The drone's 40 kg load hangs from two bars, and each end of the bars is held by one plate under the rack. That plate is your part. Datum: the middle of a row of three 5.5 mm holes in the rack's side, at x = 0 and ±40, z = 0.

The bars' ends butt against your plate's inner face at x = ±50, z = -55. They are 16 mm across and threaded M6. Above, the body's supports start at z = 15; to the sides, the pack rods' hangers start at x = ±116. One plate carries 200 N at rest, and 600 N in a 3 g jolt. It flies in all weather, close to the ground on landing. We build 50 aircraft a year with two plates each.

At 3 g each bar puts 300 N on its hole, and three M5 screws share the 600 N above. On a 3 mm sheet that is 17 MPa under the M6 screws and 13 under the M5. Phenolic laminate takes about 100 MPa, so there is no need for metal here.

The plate is 218 x 86 mm. It stops 7 mm short of the hangers on each side and 2 mm under the body's supports. Below the bars' holes almost 15 mm of plate remain to the edge, so a screw can't tear out downward. The corners have an 8 mm radius.

The holes are 5.5 mm for the rack's screws and 6.6 mm for the bars'. A flat outline with five holes is routed from sheet in one setting.

CAD program (CadQuery, mm):

```python
"""Cargo plate, drawn flat: y is the height above the floor, and the datum, the row of three holes, lies at y = 320."""

import cadquery as cq

CLEAR = {3: 3.4, 4: 4.5, 5: 5.5, 6: 6.6}
PLATE = 3
CARGO_W, CARGO_TOP, CARGO_LOW, CARGO_R = 218, 333, 247, 8
CARGO_BOLT_X = (-40, 0, 40)
CARGO_BOLT_Z = 320
BAR_X = 50
BAR_Z = 265
BOTH = (1, -1)
CARGO_HOLES = [(x, CARGO_BOLT_Z) for x in CARGO_BOLT_X]


def pierced(plate, holes):
    """A flat plate with its round holes, {diameter: centres}."""
    for diameter, centres in holes.items():
        tools = cq.Workplane("XY").pushPoints(centres).circle(diameter / 2).extrude(PLATE)
        plate = plate.cut(tools)
    return plate


def make_cargo_plate():
    plate = (
        cq.Workplane("XY")
        .center(0, (CARGO_TOP + CARGO_LOW) / 2)
        .rect(CARGO_W, CARGO_TOP - CARGO_LOW)
        .extrude(PLATE)
        .edges("|Z")
        .fillet(CARGO_R)
    )
    return pierced(plate, {CLEAR[5]: CARGO_HOLES, CLEAR[6]: [(x * BAR_X, BAR_Z) for x in BOTH]})


result = make_cargo_plate()
```
